- Holds a 12 V starter battery down on its tray while the machine rides on a tractor fork.
- Battery: 8.5 kg, 130 deep, 195 wide, nominally 160 high. Other makes differ by up to 6 mm in height.
- It stands 4 mm from an upright steel wall. Two M6 threads in that wall lie 30 apart, 24 above the nominal top of the case, centred on its width.
- The poles stand 104 from the wall and 75 to each side of the middle, 14 across. A metal part must stay well away from them.
- Worst load: 170 N upward at the battery's middle, 69 from the wall.
- A mechanic changes the battery through a side door.
- Damp air, some acid mist.
- 200 a year.

An angle bolted to the wall is enough, because the tray already holds the case sideways. It is 3.04 mm S235, laser-cut, bent once and zinc plated.

The arm reaches 100 mm from the wall, past the battery's middle, so it presses where the load acts. It is 56 mm wide, which leaves 40 mm to each pole.

Two upright slots, 18.6 x 6.6, let the clamp move 6 mm up or down, for cases from 154 to 166 mm high. To change the battery, the mechanic takes out two bolts.

The slots make the weakest section: 42.8 mm of width is left there, or 66 mm³. The load gives 170 x 67.5 = 11.5 N m, so 174 MPa against a yield of 235.

The part in FreeCAD (millimetres):

```python
"""Battery clamp. From the steel wall at x = 0, on top of the battery, nominally at z = 0; its slots take cases from 154 to 166 high."""

import math
import FreeCAD as App
import Part
from FreeCAD import Vector

T30 = 3.04
CLEAR = {3: 3.4, 4: 4.5, 5: 5.5, 6: 6.6, 8: 9, 10: 11}  # clearance holes, ISO 273
BATTERY = (130, 195, 160)
CLAMP_BOLT = (15, 24)
CLAMP_SLIDE = 12
SIDES = (-1, 1)


def folded(height, length, t, ys):
    """A sheet bent once, up the wall and out along x; the inside radius is t."""
    y = ys[0]
    bend = 2 * t  # outside radius, and the distance of its centre from both outer faces
    outer = bend - bend * math.sqrt(0.5)
    inner = bend - t * math.sqrt(0.5)
    section = Part.Wire([
        Part.makeLine(Vector(0, y, height), Vector(0, y, bend)),
        Part.Arc(Vector(0, y, bend), Vector(outer, y, outer), Vector(bend, y, 0)).toShape(),
        Part.makeLine(Vector(bend, y, 0), Vector(length, y, 0)),
        Part.makeLine(Vector(length, y, 0), Vector(length, y, t)),
        Part.makeLine(Vector(length, y, t), Vector(bend, y, t)),
        Part.Arc(Vector(bend, y, t), Vector(inner, y, inner), Vector(t, y, bend)).toShape(),
        Part.makeLine(Vector(t, y, bend), Vector(t, y, height)),
        Part.makeLine(Vector(t, y, height), Vector(0, y, height)),
    ])
    return Part.Face(section).extrude(Vector(0, ys[1] - ys[0], 0))


def slot(length, width, y, z, depth):
    """An upright slot through the wall, centred on y and z."""
    r = width / 2
    low, high = z - length / 2 + r, z + length / 2 - r
    outline = Part.Wire([
        Part.makeLine(Vector(0, y + r, low), Vector(0, y + r, high)),
        Part.Arc(Vector(0, y + r, high), Vector(0, y, high + r), Vector(0, y - r, high)).toShape(),
        Part.makeLine(Vector(0, y - r, high), Vector(0, y - r, low)),
        Part.Arc(Vector(0, y - r, low), Vector(0, y, low - r), Vector(0, y + r, low)).toShape(),
    ])
    return Part.Face(outline).extrude(Vector(depth, 0, 0))


clamp = folded(CLAMP_BOLT[1] + 16, BATTERY[0] - 30, T30, (-CLAMP_BOLT[0] - 13, CLAMP_BOLT[0] + 13))
clamp = clamp.cut([slot(CLEAR[6] + CLAMP_SLIDE, CLEAR[6], s * CLAMP_BOLT[0], CLAMP_BOLT[1], T30) for s in SIDES])

result = clamp
Part.show(result)
```
